This part closes the rear of the bearing bore in a crawler's camera head. It holds the small motor that rolls the camera, and the slip ring that feeds it. Distances run back from the ledge it sits on; angles run from +x, with y up.

- Ledge: in a 50 mm bore, with M3 threads on a 20.5 mm radius at 90, 215 and 325 degrees. A bearing of 32 mm outside diameter ends flush with it and must be held by its outer ring only.
- Roll gear: 28 mm across, from 4 to 8 mm back, with a 23.5 mm hub ahead of it.
- Motor: axis 18 mm below centre, 4 mm pilot, M1.6 threads 9 mm apart. Its shaft reaches 9.5 mm from its face and carries a 10 mm pinion, 3.5 to 8.5 mm back. Tooth force: 67 N.
- Slip ring: 8 mm nose, three M2 screws on a 17.5 mm circle.
- A 3 mm Hall switch faces the gear at 12.7 mm radius, 20 degrees.
- A circuit board stands behind on M3 posts at x = ±19.5.
- Fill gas must pass.
- Yearly need: 120.

The motor's shaft fixes the depth. Its pinion must end 3.5 mm behind the ledge and the shaft is 9.5 mm long, so the motor's face, and this part's rear face, lie 13 mm back.

It is a disc of 49.9 mm, turned from aluminium 6061-T6. A 29.5 mm recess from the front clears the 28 mm gear. Outside its lead-in chamfer, the rim left round it overlaps the 32 mm bearing by 0.75 mm a side, so it clamps the outer ring and stays off the inner one.

The recess leaves a 2.5 mm web, which carries motor, slip ring and Hall switch. The short M1.6 and M2 screws suit that thickness, and 67 N of tooth force is little for it. A 14 mm wide gap is milled through the rim below, where the pinion meets the gear.

The M3 fixing screws and the board's posts use the full 13 mm rim, which gives the posts 6 mm of thread. A 3.5 mm hole in the web lets the gas through.

The model, in build123d:

```python
"""Roll mount."""

from functools import cache
from math import cos, radians, sin, tan
from build123d import *

EDGE = 0.3
LEAD_IN = 0.5
PITCH = {1.6: 0.35, 2: 0.4, 2.5: 0.45, 3: 0.5, 4: 0.7, 5: 0.8, 6: 1, 8: 1.25}  # ISO 261 coarse
CLEAR = {1.6: 1.8, 2: 2.4, 2.5: 2.9, 3: 3.4, 4: 4.5, 5: 5.5, 6: 6.6, 8: 9}  # ISO 273 medium
ROLL_CAVITY = 50
ROLL_BEARINGS = (150, 169.5)
HEAD_M = 0.5
HEAD_PINION_TEETH = 18
ROLL_TEETH = 54
TILT_TEETH = 66
ROLL_CENTRES, TILT_CENTRES = (HEAD_M * (HEAD_PINION_TEETH + z) / 2 for z in (ROLL_TEETH, TILT_TEETH))
ROLL_MOUNT = 137
MOUNT_WEB = 2.5
MOUNT_PCD = 41
HEAD_MOTOR_HOLES = 9
SLIP_PCD = 17.5
HEAD_POSTS = [(i * 19.5, 0) for i in (-1, 1)]
HALL_D = 3
HALL_R = 12.7
HALL_ANGLE = 20
VENT_D = 2.5
MOUNT_VENT = (12.7, 160)
Z = Vector(0, 0, 1)
UP = (Align.CENTER, Align.CENTER, Align.MIN)


def polar(r, angle):
    return (r * cos(radians(angle)), r * sin(radians(angle)))


def circle_of(pcd, count, first=0, centre=(0, 0)):
    return [tuple(c + p for c, p in zip(centre, polar(pcd / 2, first + 360 * k / count))) for k in range(count)]


def on_z(z, points):
    return [(x, y, z) for x, y in points]


def outline(points, radii=None):
    """A polygon; radii rounds the corners that it lists by number."""
    with BuildSketch() as sketch:
        area = sum(a[0] * b[1] - b[0] * a[1] for a, b in zip(points, [*points[1:], points[0]]))
        Polygon(*(points if area > 0 else points[::-1]), align=None)
        for k, r in (radii or {}).items():
            fillet(sketch.vertices().sort_by_distance((*points[k], 0))[0], r)
    return sketch.sketch


def section(outside, inside=None, edge=EDGE):
    """Half section of a round piece. outside and inside are rows (d, from, to) or (d, from, to, d at the end); outer corners are chamfered."""
    side = lambda rows: [p for d, a, b, *end in rows for p in (Vector(d / 2, a), Vector((end[0] if end else d) / 2, b))]
    loop = side(outside) + side(inside or [(0, outside[0][1], outside[-1][2])])[::-1]
    loop = [p for p, q in zip(loop, loop[1:] + loop[:1]) if (p - q).length > 1e-6]
    points = []
    for a, p, b in zip(loop[-1:] + loop, loop, loop[1:] + loop[:1]):
        come, go = (p - a).normalized(), (b - p).normalized()
        if edge and p.X > 0 and come.cross(go).Z > 0.99 and min((p - a).length, (b - p).length) > 3 * edge:
            points += [p - come * edge, p + go * edge]
        elif abs(come.cross(go).Z) > 1e-6:
            points.append(p)
    return Plane.XZ * outline([(p.X, p.Y) for p in points])


def cutter(*points):
    """What a tool takes out: (d, depth) pairs from the mouth down."""
    loop = [(0, 0, 0), *[(d / 2, 0, -depth) for d, depth in points]]
    return Solid.revolve(Face(Wire.make_polygon(loop + [(0, 0, loop[-1][2])] * (points[-1][0] > 0))), 360, Axis.Z)


def plain(d, depth):
    return cutter((d, 0), (d, depth))


def tapped(d, engaged, pitch=None, depth=None, point=140):
    """A blind thread for a screw that enters so far, on a core hole that is deeper again."""
    pitch = pitch or PITCH[d]
    thread, core = round(engaged + 1.5 * pitch + 0.1, 1), round(d - pitch, 2)
    depth = depth or round(thread + 1.5 * pitch + 0.15, 1)
    return cutter((d, 0), (d, thread), (core, thread), (core, depth), (0, depth + core / 2 / tan(radians(point / 2))))


def jig_tapped(d, engaged, **more):
    return tapped(d, engaged, point=118, **more)


def seat(d, depth, *below):
    """A bore with its lead-in; below: further (d, depth) steps."""
    steps = [(d, depth), *below]
    lower = [p for (_, top), (size, floor) in zip(steps, steps[1:]) for p in ((size, top), (size, floor))]
    return cutter((d + 2 * LEAD_IN, 0), (d, LEAD_IN), (d, depth), *lower)


def facing(way, point):
    return Plane(origin=point, z_dir=way).location


def holes(tool, way, points):
    """Sinks the tool into the face that looks that way, at each point."""
    with Locations(*[facing(way, p) for p in points]):
        add(tool, mode=Mode.SUBTRACT)


MOUNT_SCREWS = [polar(MOUNT_PCD / 2, a) for a in (90, 215, 325)]
SLIP_SCREWS = circle_of(SLIP_PCD, 3, 90)


def head_motor_screws(centres):
    return [(k * HEAD_MOTOR_HOLES / 2, -centres) for k in (-1, 1)]


@cache
def make_roll_mount():
    """Carries the roll motor and the slip ring, and clamps the rear bearing. z runs forward along the roll axis: the ledge is at z = 150, the rear face at z = 137."""
    end = ROLL_BEARINGS[0]
    with BuildPart() as mount:
        revolve(section([(ROLL_CAVITY - 0.1, ROLL_MOUNT, end)]), Axis.Z)
        holes(seat(29.5, end - ROLL_MOUNT - MOUNT_WEB, (8, end - ROLL_MOUNT)), Z, [(0, 0, end)])
        with Locations((0, -ROLL_CAVITY / 2, ROLL_MOUNT + MOUNT_WEB)):
            Box(14, ROLL_CAVITY / 2, end - ROLL_MOUNT, align=UP, mode=Mode.SUBTRACT)
        holes(plain(CLEAR[3], end - ROLL_MOUNT), -Z, on_z(ROLL_MOUNT, MOUNT_SCREWS))
        holes(jig_tapped(3, 6), -Z, on_z(ROLL_MOUNT, HEAD_POSTS))
        holes(plain(2, MOUNT_WEB), -Z, on_z(ROLL_MOUNT, SLIP_SCREWS))  # M2
        holes(plain(CLEAR[1.6], MOUNT_WEB), -Z, on_z(ROLL_MOUNT, head_motor_screws(ROLL_CENTRES)))
        holes(plain(4, MOUNT_WEB), -Z, [(0, -ROLL_CENTRES, ROLL_MOUNT)])
        holes(plain(HALL_D + 0.1, MOUNT_WEB), -Z, on_z(ROLL_MOUNT, [polar(HALL_R, HALL_ANGLE)]))
        holes(plain(VENT_D + 1, MOUNT_WEB), -Z, on_z(ROLL_MOUNT, [polar(*MOUNT_VENT)]))
    return mount.part


result = make_roll_mount()
```
